We need the lever that carries a customer's finger on an air gripper. Two identical ones face each other, turned half round about the piston rod, so 4,000 a year.

Datum: pivot axis at mid-width, z along the finger, x toward the rod.

- Pivot: fixed 4.47 mm ground spindle along y, greased.
- Drive: 4 mm hardened pin, 11.8 long and parallel to the pivot, in a rod tongue 3.7 mm thick and 10 mm wide. It moves in a straight line at x 15, from 1.35 below the pivot to 4.05 above. Beside the tongue, the 7.96 mm rod ends in shoulders 6.4 below the pin. Both levers share it.
- Slot between liners: 12.15 mm wide, floor 7.85 below the pivot.
- Finger: 12 mm slot, M4 screws along x at z 18.5 and 28.5, from either side.

Each lever bears 100 N along z and 2.2 N m about the pivot or sideways. It goes in from the slot's open end after the pin is in place.

2.2 N m at 15 mm puts 147 N on the pin's line contact, so the lever is C45: milled from flat bar, hardened at hub and fork, then ground.

The width is 11.985 mm, just under the finger's slot. The arm keeps 4 mm of it, at one side. Two levers turned half round then leave 3.985 mm for the 3.7 mm tongue, and one shape serves both places. The full-width hub stops at x 8.2, 1.8 mm short of the tongue with the finger upright.

The fork is 4.04 mm wide and open at its end, so the lever slides onto the pin from the side. A 4.5 mm relief at its root lets the flanks be ground to the end. Beside the relief each prong sees about 147 × 3.1 / (4 × 3.0² / 6) = 76 MPa.

The heel reaches 6 mm below the pivot and clears the floor through the swing. The M4 threads go right through and are chamfered on both sides.

CAD program (FreeCAD, mm):

```python
"""Jaw."""

import FreeCAD as App
import Part
from FreeCAD import Vector

M3, M4, M5 = 3, 4, 5
THREAD_CHAMFER = {M3: 0.2, M4: 0.3, M5: 0.3}
LEAD_IN = 0.3
FIT_PLAY = 0.04  # in running and locating fits
FINGER_SEAT_W = 12  # the user's finger takes the jaw in a slot of this width
JAW_W_BAND = 0.03
JAW_W = FINGER_SEAT_W - JAW_W_BAND / 2
JAW_T = 7
JAW_L = 32.5
JAW_HEEL = 6
HEEL_R = 1
JAW_CHAMFER = 0.3
FINGER_HOLE_TIP = 4  # two ISO M4 threads take the user's finger
FINGER_HOLE_PITCH = 10
FINGER_HOLES = [JAW_L - FINGER_HOLE_TIP - k * FINGER_HOLE_PITCH for k in range(2)]
HUB_L = 8.2
THROAT_R = 3  # between finger and arm
ARM_L = 19
ARM_TOP = 5
ARM_BOTTOM = 5  # clears the shoulders of the rod's tongue
ARM_T = 4
ARM_CHAMFER = 1.5
ARM_ROOT_R = 0.5
FORK_ROOT = 13.5
FORK_RELIEF_D = 4.5  # run-out for the ground flanks
FORK_LEAD = 0.5  # onto the pin, and past the tongue
PIVOT_D = 4.5
PIN_D = 4  # DIN 5402 needle roller
FORK_W = PIN_D + FIT_PLAY
SIDES = (-1, 1)


def prism(points, direction):
    return Part.Face(Part.makePolygon(points + points[:1])).extrude(direction)


def edges_at(shape, *centres):
    """Edges whose midpoints are the given points."""
    return [e for e in shape.Edges
            if any(e.CenterOfMass.distanceToPoint(Vector(*c)) < 1e-4 for c in centres)]


def countersunk_hole(mouth, outward, radius, lead, depth):
    """Cutter for a hole in a face that looks along outward."""
    bore = Part.makeCylinder(radius, depth, mouth, -outward)
    return bore.fuse(Part.makeCone(radius + lead, radius, lead, mouth, -outward))


def thread_hole(mouth, outward, thread, depth):
    return countersunk_hole(mouth, outward, thread / 2, THREAD_CHAMFER[thread], depth)


def jaw_blank():
    """The lever seen along its pivot: finger up, arm toward +x."""
    half = JAW_T / 2
    outline = [(-half, -JAW_HEEL), (half, -JAW_HEEL), (HUB_L + ARM_ROOT_R, -ARM_BOTTOM), (ARM_L, -ARM_BOTTOM),
               (ARM_L, ARM_TOP), (half, ARM_TOP), (half, JAW_L), (-half, JAW_L)]
    blank = prism([Vector(x, front, z) for x, z in outline], Vector(0, JAW_W, 0))
    blank = blank.makeFillet(THROAT_R, edges_at(blank, (half, 0, ARM_TOP)))
    blank = blank.makeFillet(HEEL_R, edges_at(blank, (-half, 0, -JAW_HEEL)))
    blank = blank.makeChamfer(ARM_CHAMFER, edges_at(blank, (ARM_L, 0, -ARM_BOTTOM), (ARM_L, 0, ARM_TOP)))
    return blank.makeChamfer(JAW_CHAMFER, edges_at(blank, (-half, 0, JAW_L), (half, 0, JAW_L)))


front = -JAW_W / 2
jaw = jaw_blank()

# the arm keeps a third of the width, so that it passes the rod and the other arm
arm_back = front + ARM_T
clearance = Part.makeBox(ARM_L, JAW_W, 2 * JAW_L, Vector(HUB_L, arm_back, -JAW_L))
clearance = clearance.makeFillet(ARM_ROOT_R, edges_at(clearance, (HUB_L, arm_back, 0)))
jaw = jaw.cut(clearance)
jaw = jaw.makeChamfer(JAW_CHAMFER, [e for e in jaw.Edges if abs(e.CenterOfMass.y) > JAW_W / 2 - 1e-4])
jaw = jaw.cut(prism([Vector(ARM_L + FORK_LEAD, arm_back, -JAW_L),
                     Vector(ARM_L, arm_back + FORK_LEAD, -JAW_L),
                     Vector(ARM_L - FORK_LEAD, arm_back, -JAW_L),
                     Vector(ARM_L, arm_back - FORK_LEAD, -JAW_L)], Vector(0, 0, 2 * JAW_L)))

# fork for the drive pin
mouth_r = FORK_W / 2 + FORK_LEAD
jaw = jaw.cut(Part.makeCylinder(FORK_RELIEF_D / 2, ARM_T, Vector(FORK_ROOT, front, 0), Vector(0, 1, 0)))
jaw = jaw.cut(Part.makeBox(ARM_L - FORK_ROOT, ARM_T, FORK_W, Vector(FORK_ROOT, front, -FORK_W / 2)))
jaw = jaw.cut(prism([Vector(ARM_L + mouth_r, front, 0),
                     Vector(ARM_L, front, mouth_r),
                     Vector(ARM_L - mouth_r, front, 0),
                     Vector(ARM_L, front, -mouth_r)], Vector(0, ARM_T, 0)))
jaw = jaw.removeSplitter()

# pivot bore and finger threads, chamfered from both sides
for side in SIDES:
    jaw = jaw.cut(countersunk_hole(Vector(0, side * JAW_W / 2, 0), Vector(0, side, 0),
                                   PIVOT_D / 2, LEAD_IN, JAW_W / 2))
    for z in FINGER_HOLES:
        jaw = jaw.cut(thread_hole(Vector(side * JAW_T / 2, 0, z), Vector(side, 0, 0), M4, JAW_T / 2))

result = jaw
Part.show(result)
```
